Students teach a robot to trace lines on a wavy aluminium sheet, 3 mm thick, and a support under each side must hold it to its shape. Along the sheet, from a point near the middle of its length, its underside runs level from −160 to a bend at 46 mm, climbs at 35° with a 33 mm radius in the dip, turns over a 100 mm radius, and falls at 22° to its end at 162; the two slopes, drawn on, would meet 106 along and 42 up. A flat table lies 25 mm below the level part, with M4 threads at −118 and 15 that also hold the sheet from above; the arm may press with 30 N anywhere, and 200 supports are made a year.

The edge has to follow a curve, so I cut the support as a profile from 10 mm 6061 plate and stand it on edge. Laser cutting gives the whole wave in one pass, with no bending or matching by hand.

The support is 302 long, from −155 to 147. It is 25 high under the level part and about 54 at the crest. Its top edge uses the radii of the sheet's underside, 33 and 100, so the sheet lies on it along the wave.

Two 4.5 mm holes run down through the 25 mm height, so one long M4 screw clamps sheet, support and table together. They leave 2.75 mm of metal on each side. Both are in the level part, where a countersunk head seats squarely.

The model, in CadQuery:

```python
"""Support of the wavy sheet, drawn lying on its side: x runs along the sheet, y is up from the underside of its level part (the table is at y = -25), and z goes through the 10 mm plate."""

import math
import cadquery as cq

CLEAR = {3: 3.4, 4: 4.5, 5: 5.5, 6: 6.6, 8: 9, 10: 11}

CHEEK_T, CHEEK_H, CHEEK_L = 10, 25, 300
TRACK_T = 3
TRACK_SCREWS = (-118, 15)
WAVE_START, WAVE_RISE, WAVE_FALL, WAVE_DIP_R, WAVE_R, WAVE_SLOPE_L = 46, 35, 22, 30, 100, 73

rise, fall = math.radians(WAVE_RISE), math.radians(WAVE_FALL)
x0, x1 = -CHEEK_L / 2 - 5, CHEEK_L / 2 - 3


def on_slope(distance):
    """A point on the rising line, measured from its foot."""
    return (WAVE_START + distance * math.cos(rise), distance * math.sin(rise))


dip = (WAVE_DIP_R + TRACK_T) * math.tan(rise / 2)
crest_start = on_slope(WAVE_SLOPE_L - WAVE_R * math.tan((rise + fall) / 2))
crest_center = (crest_start[0] + WAVE_R * math.sin(rise), crest_start[1] - WAVE_R * math.cos(rise))
crest_end = (x1, crest_center[1] + math.sqrt(WAVE_R**2 - (x1 - crest_center[0]) ** 2))

cheek = (
    cq.Workplane("XY")
    .moveTo(x0, -CHEEK_H)
    .lineTo(x0, 0)
    .lineTo(WAVE_START - dip, 0)
    .tangentArcPoint(on_slope(dip), relative=False)
    .lineTo(*crest_start)
    .tangentArcPoint(crest_end, relative=False)
    .lineTo(x1, -CHEEK_H)
    .close()
    .extrude(CHEEK_T)
)

screws = (
    cq.Workplane("XZ")
    .pushPoints([(x, CHEEK_T / 2) for x in TRACK_SCREWS])
    .circle(CLEAR[4] / 2)
    .extrude(CHEEK_H)
)

result = cheek.cut(screws)
```
